Between a robot's tool flange and a measuring head's bracket sits an adapter, and no metal may connect the two sides. The flange is 160 mm across under a 2 mm laminate disc. It offers six M10 threads on a 125 mm circle, the first at 30°, and two 10 mm laminate pins at 0° and 180° on that circle. Laminate collars isolate the screws: a 13 mm barrel, 5 mm long, and a 21 mm rim, 2 mm thick, with a 2 mm washer on top. The bracket is a flat plate that covers the whole front face, held by four M10 on an 86 mm circle, the first at 45°, and two 8 mm pins at 0° and 180° on it. Bracket and head weigh 22 kg, with their centre within 300 mm. Production is 3,000 a year.

The load is small: 22 x 9.81 x 0.3 = 65 N m, or about 530 N on each of two bracket screws. Insulation and flatness set the shape.

The flange screws must vanish below the front face, because the bracket covers them. Rim, washer and screw head stack to 2 + 2 + 10 = 14 mm, so the counterbores are 14.5 mm deep and 22 mm wide. Below them 5.5 mm of steel remains, just more than the collar's barrel, which therefore does not touch the disc. Together this makes a plate 20 mm thick. The through holes are 13.5 mm, so the collars keep the screws off the adapter.

The pin holes for the flange are reamed 10 mm, with their position held to 0.02 mm, since two round pins share the load. The bracket's M10 threads run through the full thickness. A 63 mm bore lightens the middle. C45 bar is turned, drilled on the mill and blackened.

The model, in build123d:

```python
"""Tool adapter."""

from collections import namedtuple
from math import cos, radians, sin, tan
from build123d import *

Round = namedtuple("Round", "outer inner", defaults=[()])  # a turned piece: (r, z) along its outside and its bore
Setup = namedtuple("Setup", "name plane cuts")  # what is machined from one side, in that plane's coordinates
Seat = namedtuple("Seat", "name d z top core at lead", defaults=[0, (0, 0), 0])  # round, from top down to z, about a cored hole
Pad = namedtuple("Pad", "name x0 y0 x1 y1 z")  # a faced rectangle
Rim = namedtuple("Rim", "name corners z size")  # the broken edge round a face
Holes = namedtuple("Holes", "kind spots z d depth drill drill_depth")
pitches = {3: 0.5, 4: 0.7, 5: 0.8, 6: 1, 8: 1.25, 10: 1.5, 12: 1.75, 16: 2, 20: 2.5}
tap_drills = {3: 2.5, 4: 3.3, 5: 4.2, 6: 5, 8: 6.8, 10: 8.5, 12: 10.2, 16: 14, 20: 17.5}
clearances = {3: 3.4, 4: 4.5, 5: 5.5, 6: 6.6, 8: 9, 10: 11, 12: 13.5, 16: 17.5, 20: 22}
ways = {"up": (0, 0, 1), "down": (0, 0, -1), "left": (0, 1, 0), "right": (0, -1, 0), "front": (1, 0, 0), "rear": (-1, 0, 0)}


def facing(way, x=0, y=0, z=0):
    return Plane((x, y, z), x_dir=(0, 1, 0) if way in ("front", "rear") else (1, 0, 0), z_dir=ways[way])


def polar(r, angle, at=(0, 0)):
    return at[0] + r * cos(radians(angle)), at[1] + r * sin(radians(angle))


def circle_of(count, across, start=None, at=(0, 0)):
    return tuple(polar(across / 2, (180 / count if start is None else start) + k * 360 / count, at) for k in range(count))


def grid(xs, ys):
    return tuple((x, y) for x in xs for y in ys)


def oblong(x0, y0, x1, y1, r=0):
    return [(x0, y0, r), (x1, y0, r), (x1, y1, r), (x0, y1, r)]


def mirrored(corners):
    return [(x, -y, *r) for x, y, *r in corners]


def stepped(z, *steps, lead=0.5, inside=False):
    """The (r, z) line of a shaft or bore that starts at z and runs through steps (diameter, to z), with a lead-in on each edge."""
    line, cut = [], lead if inside else -lead
    for k, (d, end) in enumerate(steps):
        first, last = (not 0 <= n < len(steps) or (steps[n][0] - d) / cut > 2 for n in (k - 1, k + 1))
        line += [(d / 2 + cut, z), (d / 2, z + lead)] if first else [(d / 2, z)]
        line += [(d / 2, end - lead), (d / 2 + cut, end)] if last else [(d / 2, end)]
        z = end
    return line


def bored(z, *steps):
    return stepped(z, *steps, inside=True)


def tapped(spots, z, d, depth, through=None):
    return Holes("tap", spots, z, d, depth, tap_drills[d], through or depth + 1.6 * pitches[d])


def drilled(spots, z, d, depth):
    return Holes("drill", spots, z, d, depth, d, depth)


def cleared(spots, z, screw, depth):
    return drilled(spots, z, clearances[screw], depth)


def reamed(spots, z, d, depth):
    return Holes("ream", spots, z, d, depth, d - (0.15 if d <= 12 else 0.25), depth + 0.6)


def sunk(spots, z, d, depth):
    return Holes("counterbore", spots, z, d, depth, d, depth)


stock = 3
flange_d = 160
tool_bolts = circle_of(6, 125)
tool_dowels = grid((62.5, -62.5), (0,))
adapter_t = 20
adapter_dowels = grid((-43, 43), (0,))
collar_seat = 5.5
adapter = Round(stepped(0, (flange_d, adapter_t), lead=1), bored(0, (63, adapter_t)))
adapter_side = Setup("face", facing("up"), [cleared(tool_bolts, adapter_t, 12, adapter_t + 1), sunk(tool_bolts, adapter_t, 22, adapter_t - collar_seat), reamed(tool_dowels, adapter_t, 10, adapter_t + 1), tapped(circle_of(4, 86), adapter_t, 10, adapter_t),
                                           reamed(adapter_dowels, adapter_t, 8, 8)])


def outline(corners):
    """A face through the corners, each rounded by its radius."""
    if sum(a[0] * b[1] - a[1] * b[0] for a, b in zip(corners, [*corners[1:], corners[0]])) < 0:
        corners = corners[::-1]
    points, runs = [Vector(c[0], c[1]) for c in corners], []
    for k, (p, corner) in enumerate(zip(points, corners)):
        a, b = (points[k - 1] - p).normalized(), (points[(k + 1) % len(points)] - p).normalized()
        r, half = corner[2] if len(corner) > 2 else 0, radians(a.get_angle(b)) / 2
        runs.append([p + a * r / tan(half), p + (a + b).normalized() * (r / sin(half) - r), p + b * r / tan(half)] if r else [p])
    edges = []
    for run, following in zip(runs, runs[1:] + runs[:1]):
        if len(run) > 1:
            edges.append(Edge.make_three_point_arc(*run))
        if (run[-1] - following[0]).length > 1e-6:
            edges.append(Edge.make_line(run[-1], following[0]))
    if all(e.geom_type == GeomType.CIRCLE for e in edges):
        edges = [Edge.make_circle(edges[0].radius, Plane(edges[0].arc_center))]
    return Face(Wire(edges))


def slab(plane, corners, z0, z1, taper=0, mode=Mode.ADD):
    """Extrudes the outline from z0 to z1 of the plane; it narrows on the way by the taper."""
    start = Plane(plane.offset(z0).origin, x_dir=plane.x_dir, z_dir=plane.z_dir * (z1 - z0))
    return extrude(start * outline(corners if z1 > z0 else mirrored(corners)), abs(z1 - z0), taper=taper, mode=mode)


def turned(plane, corners, mode=Mode.ADD):
    """Revolves the (r, z) outline about the plane's normal."""
    return revolve(plane * (Plane.XZ * outline(corners)), Axis(plane.origin, plane.z_dir), mode=mode)


def lathe(piece, mode=Mode.ADD):
    inner = piece.inner or [(0, piece.outer[0][1]), (0, piece.outer[-1][1])]
    turned(Plane.XY, [*piece.outer, *inner[::-1]], mode)


def holes(plane, *groups):
    for h in groups:
        point = 0 if h.kind == "counterbore" else 0.3 * h.drill
        step = [(h.d / 2, -h.depth), (h.drill / 2, -h.depth)] if h.kind == "tap" and h.drill_depth > h.depth else []
        line = [(0, 1), (h.d / 2, 1), *step, (h.drill / 2 if step else h.d / 2, -h.drill_depth), (0, -h.drill_depth - point)]
        tool = Solid.revolve(Plane.XZ * outline(line), 360, Axis.Z)
        add([plane * Pos(x, y, h.z) * tool for x, y in h.spots], mode=Mode.SUBTRACT, clean=False)


def break_edge(plane, edge):
    """A chamfer of 45 degrees that runs out 0.5 beyond the outline."""
    foot, height = Face(outline(edge.corners).outer_wire().offset_2d(0.5)), edge.size + 0.5
    tool = Solid.extrude(foot, (0, 0, height + 0.5)) - Solid.extrude_taper(foot, (0, 0, height + 0.5), 45)
    add(plane * Pos(0, 0, edge.z - height) * tool, mode=Mode.SUBTRACT)


def machine(*sides):
    for side in sides:
        for cut in side.cuts:
            if isinstance(cut, Pad):
                slab(side.plane, oblong(*cut[1:5], 10), cut.z, cut.z + 2 * stock, mode=Mode.SUBTRACT)
            elif isinstance(cut, Seat):
                r, lead = cut.d / 2, cut.lead
                mouth = [(r, cut.top - lead), (r + lead, cut.top)] if lead else [(r, cut.top)]
                turned(Plane(side.plane.location * Pos(*cut.at)), [(0, cut.z), (r, cut.z), *mouth, (0, cut.top)], Mode.SUBTRACT)
            elif isinstance(cut, Rim):
                break_edge(side.plane, cut)
            else:
                holes(side.plane, cut)


def round_piece(piece, *sides):
    with BuildPart() as part:
        lathe(piece)
        machine(*sides)
    return part.part


result = round_piece(adapter, adapter_side)
```
